- Carries a nozzle motor up and down; 1,000 a year, indoors. In mm: x forward from the guide carriage's face, y from its middle, z up from the motor's seat.
- Carriage: side at y 10; M3 at y ±7.5, z 89.5, 105.5.
- Belt clamp, behind: seat x −1.5, y 10.3–17, z 82–113; M3 at y 13, z 85.5, 97.5, 109.5; 2 mm pin at y 13.5, z 91.5.
- Motor: 20 square, axis x 25, pilot 15, M2 on 16 square, shaft down.
- Limit flags: inner face y −9.5; M3 at x 3.5, z 48.5, 54.5, 135.5, 141.5.
- M3 on the front: sensor y 7, z 45, 53; hose saddle y 3.5, z 112.7.
- Lead clip on the +y edge: M3, x 2, z 103.5.
- A screwdriver must pass at y 13, z 47.5, and at y −13, z 39.8 and 62.8.
- Worst load: 48 N along z at the motor's axis.

One piece of 6061, milled from bar, keeps the motor's seat square to the carriage's face without a joint.

The upright is 7 mm thick. That sinks the M3 heads 3.5 mm with as much metal under them, and leaves 2 mm on each side of the flags' threads in the edge. It spans y −13 to 17, wider on the clamp's side. There a land 1.5 mm high stands on the back: the clamp seats on it, and its flank at y 10 lies against the carriage's side and sets the slide straight.

The foot is 4 mm thick, as wide as the motor, and ends with it at x 35. At its root, 48 × 18 = 864 N mm on 20 × 4 mm makes 16 MPa. Radii of 3 mm at the sides and 1 mm on top ease that corner.

Two recesses bring the flags in to y −9.5, and a 6 mm hole passes the screwdriver at y 13. The lower recess runs from z 37 to 66, past both ends of its flag, and so passes the screwdriver at y −13. A second pair of sensor threads sits 14 mm higher.

CAD program (CadQuery, mm):

```python
"""Slide."""

import math
import cadquery as cq

CLEAR = {2: 2.4, 2.5: 2.9, 3: 3.4, 4: 4.5}  # clearance hole of each thread
PITCH = {2: 0.4, 2.5: 0.45, 3: 0.5, 4: 0.7, 5: 0.8}
LEAD_IN = 0.3
PIN_FREE = 2.02
REAM_STOCK, REAM_RUN_ON = 0.2, 1
HOST_Y = 13
CARRIAGE_W = 20
CARRIAGE_Z = 99
CARRIAGE_HOLES = [(y, z) for y in (-7.5, 7.5) for z in (-8, 8)]
SLIDE_Z = 1.5
SLIDE_T, SLIDE_Y, SLIDE_TOP = 7, (-13, 17), 147.5
FOOT_T, FOOT_W, FOOT_END, FOOT_BLEND, FOOT_ROOT, FOOT_CORNER = 4, 20, 35, 3, 1, 1
R_AXIS_X = 25
SEAT_Z = CARRIAGE_Z - SLIDE_Z
SLIDE_SINK = (6, 3.5)
LAND_T, LAND_Y = 1.5, CARRIAGE_W / 2  # a land on the back: its flank lies against the carriage's datum side, and the belt clamp seats on it
ACCESS_D, ACCESS_Z = 6, 47.5
RECESS_Y, RECESSES = -9.5, ((37, 66), (127, SLIDE_TOP))
FLAG_SCREW_X = 3.5
FLAG_SCREW_PITCH = 6
FLAG_TAP = 9
UPPER_FLAG_Z = 138.5
LOWER_FLAG_Z = 51.5
FLAG_SCREWS = [z + way * FLAG_SCREW_PITCH / 2 for z in (LOWER_FLAG_Z, UPPER_FLAG_Z) for way in (-1, 1)]
SADDLE_AT = (3.5, 112.7)
CLAMP_L = 31
CLAMP_SCREW_Y = 13
CLAMP_SCREWS = (-12, 0, 12)
CLAMP_PIN_Y, CLAMP_PIN_Z = (LAND_Y + SLIDE_Y[1]) / 2, -6  # the pin that the slide is set onto, in the middle of the land's width
SLIDE_PIN_IN = 4
SENSOR_PITCH = 8
INDEX_Z = 49
INDEX_SCREW_Y = 7
SPARE_Z = 63
INDEX_SCREWS = [INDEX_Z + way * SENSOR_PITCH / 2 for way in (-1, 1)]
SLIDE_TAPS = [(INDEX_SCREW_Y, z + rise) for z in INDEX_SCREWS for rise in (0, SPARE_Z - INDEX_Z)] + [SADDLE_AT]
R_MOTOR_PILOT = 15  # NEMA 8
R_MOTOR_HOLES = 16  # side of the square of screws
SLIDE_CLIP_AT, SLIDE_CLIP_TAP = (2, 103.5), 4.5


def block(xs, ys, zs):
    size = [max(v) - min(v) for v in (xs, ys, zs)]
    return cq.Workplane("XY").box(*size, centered=False).translate((min(xs), min(ys), min(zs)))


def turned(points):
    """A cutter about z, from its half profile."""
    return cq.Workplane("XZ").polyline(points).close().revolve(360, (0, 0), (0, 1)).val()


def blind_thread(d, depth):
    """A tapped hole, and the tap drill's run-on of two pitches under it."""
    drill = d - PITCH[d]
    end = depth + 2 * PITCH[d]
    return turned([
        (0, 0), (d / 2, 0), (d / 2, -depth),
        (drill / 2, -depth), (drill / 2, -end), (0, -end - 0.3 * drill),
    ])


def pilot_drill(d):
    """The stock drill that goes before a reamer."""
    return round(d - REAM_STOCK, 1)


def blind_ream(d, depth):
    """A locating pin's hole, and the drill's run-on under it."""
    drill = pilot_drill(d)
    end = depth + REAM_RUN_ON
    return turned([
        (0, 0), (d / 2 + LEAD_IN, 0), (d / 2, -LEAD_IN), (d / 2, -depth),
        (drill / 2, -depth), (drill / 2, -end), (0, -end - 0.3 * drill),
    ])


near, far = SLIDE_Y
half = FOOT_W / 2
bulge = FOOT_BLEND * (1 - math.sqrt(0.5))

foot = (
    cq.Workplane("XY", origin=(0, 0, -FOOT_T))
    .moveTo(SLIDE_T, far)
    .lineTo(0, far)
    .lineTo(0, near)
    .lineTo(SLIDE_T, near)
    .threePointArc((SLIDE_T + bulge, -half - bulge), (SLIDE_T + FOOT_BLEND, -half))
    .lineTo(FOOT_END - FOOT_CORNER, -half)
    .lineTo(FOOT_END, -half + FOOT_CORNER)
    .lineTo(FOOT_END, half - FOOT_CORNER)
    .lineTo(FOOT_END - FOOT_CORNER, half)
    .lineTo(SLIDE_T + FOOT_BLEND, half)
    .threePointArc((SLIDE_T + bulge, half + bulge), (SLIDE_T, half + FOOT_BLEND))
    .close()
    .extrude(FOOT_T + FOOT_ROOT)
)
# over the foot, with the radius at its root
room = block((SLIDE_T, SLIDE_T + FOOT_END), (-FOOT_W, FOOT_W), (0, FOOT_END)).edges("|Y").fillet(FOOT_ROOT)

slide = (
    foot.cut(room)
    .union(block((0, SLIDE_T), SLIDE_Y, (0, SLIDE_TOP)))
    .union(block((-LAND_T, 0), (LAND_Y, far), (SEAT_Z - CLAMP_L / 2, SEAT_Z + CLAMP_L / 2)))
)
for heights in RECESSES:  # the flags lie in these
    slide = slide.cut(block((0, SLIDE_T), (near, RECESS_Y), heights))

sunk = [(y, SEAT_Z + z) for y, z in CARRIAGE_HOLES + [(CLAMP_SCREW_Y, z) for z in CLAMP_SCREWS]]
slide = (
    slide.copyWorkplane(cq.Workplane("YZ", origin=(SLIDE_T, 0, 0)))
    .pushPoints(sunk)
    .cboreHole(CLEAR[3], *SLIDE_SINK)
    .pushPoints([(HOST_Y, ACCESS_Z)])
    .hole(ACCESS_D)
    .pushPoints(SLIDE_TAPS)
    .hole(3)
)

pin_hole = blind_ream(PIN_FREE, SLIDE_PIN_IN)
clip_tap = blind_thread(3, SLIDE_CLIP_TAP)
flag_tap = blind_thread(3, FLAG_TAP)
slide = (
    slide.copyWorkplane(cq.Workplane("ZY", origin=(-LAND_T, 0, 0)))
    .pushPoints([(SEAT_Z + CLAMP_PIN_Z, CLAMP_PIN_Y)])
    .cutEach(lambda loc: pin_hole.moved(loc), True)
    .copyWorkplane(cq.Workplane("ZX", origin=(0, far, 0)))
    .pushPoints([(SLIDE_CLIP_AT[1], SLIDE_CLIP_AT[0])])
    .cutEach(lambda loc: clip_tap.moved(loc), True)
    .copyWorkplane(cq.Workplane("XZ", origin=(0, RECESS_Y, 0)))
    .pushPoints([(FLAG_SCREW_X, z) for z in FLAG_SCREWS])
    .cutEach(lambda loc: flag_tap.moved(loc), True)
)

corners = [(x * R_MOTOR_HOLES / 2, y * R_MOTOR_HOLES / 2) for x, y in ((1, 1), (-1, 1), (-1, -1), (1, -1))]
slide = (
    slide.copyWorkplane(cq.Workplane("XY", origin=(R_AXIS_X, 0, 0)))
    .pushPoints([(0, 0)])
    .hole(R_MOTOR_PILOT)  # NEMA 8 face
    .pushPoints(corners)
    .hole(CLEAR[2])
)

result = slide
```
